A plastic fuel tank in an aircraft rests on pads and is strapped down, but it must not creep fore and aft or knock against the structure. One cushion is needed at each end.
- Full tank: 26 kg. With the nose 15° up or down it pushes along with about 66 N.
- The tank's end faces are flat and upright, 344 mm wide and 208 mm high, with 30 mm edge radii.
- Gap to the structure: 25 mm at mid-height. The front structure leans 2°.
- The front cushion is fixed to an upright post 32 mm wide on the centre plane; the rear one to a flat wall, solid for 50 mm across.
- The tank slides out to the rear for service, so nothing may be fixed to it.
- Two per aircraft, 120 a year.

A soft block that fills the 25 mm gap does the job at both ends, so one shape serves twice. It is cut by water jet from 25 mm sheet of closed-cell nitrile sponge, medium firm, and glued to the structure, which leaves the tank free to slide out. Petrol can drip from the tank's hoses: open-cell foam would soak it up and hold it, and natural or EPDM rubber would swell. A laser is ruled out, because nitrile sponge usually contains PVC and would give off hydrogen chloride.

The block is 44 mm wide and 120 mm high. On the 32 mm post it stands over by 6 mm a side, so it covers the post's edges. On the rear wall it fits within the solid 50 mm. The backed area at the front is 32 x 120 mm, and 66 N over that is 17 kPa, a light load for sponge.

Over 120 mm of height the 2° lean changes the gap by about 4 mm. The foam takes that up, where a hard block would touch at one edge only. The corners have a 4 mm radius.

CAD program (FreeCAD, mm):

```python
"""Tank stop."""

import FreeCAD as App
import Part
from FreeCAD import Vector

TANK_STOP = (44, 120, 25)

width, height, thickness = TANK_STOP
radius = 4

part = Part.makeBox(width, height, thickness, Vector(-width / 2, -height / 2, -thickness / 2))
upright = [e for e in part.Edges if e.BoundBox.ZLength > thickness / 2]
result = part.makeFillet(radius, upright)

Part.show(result)
```
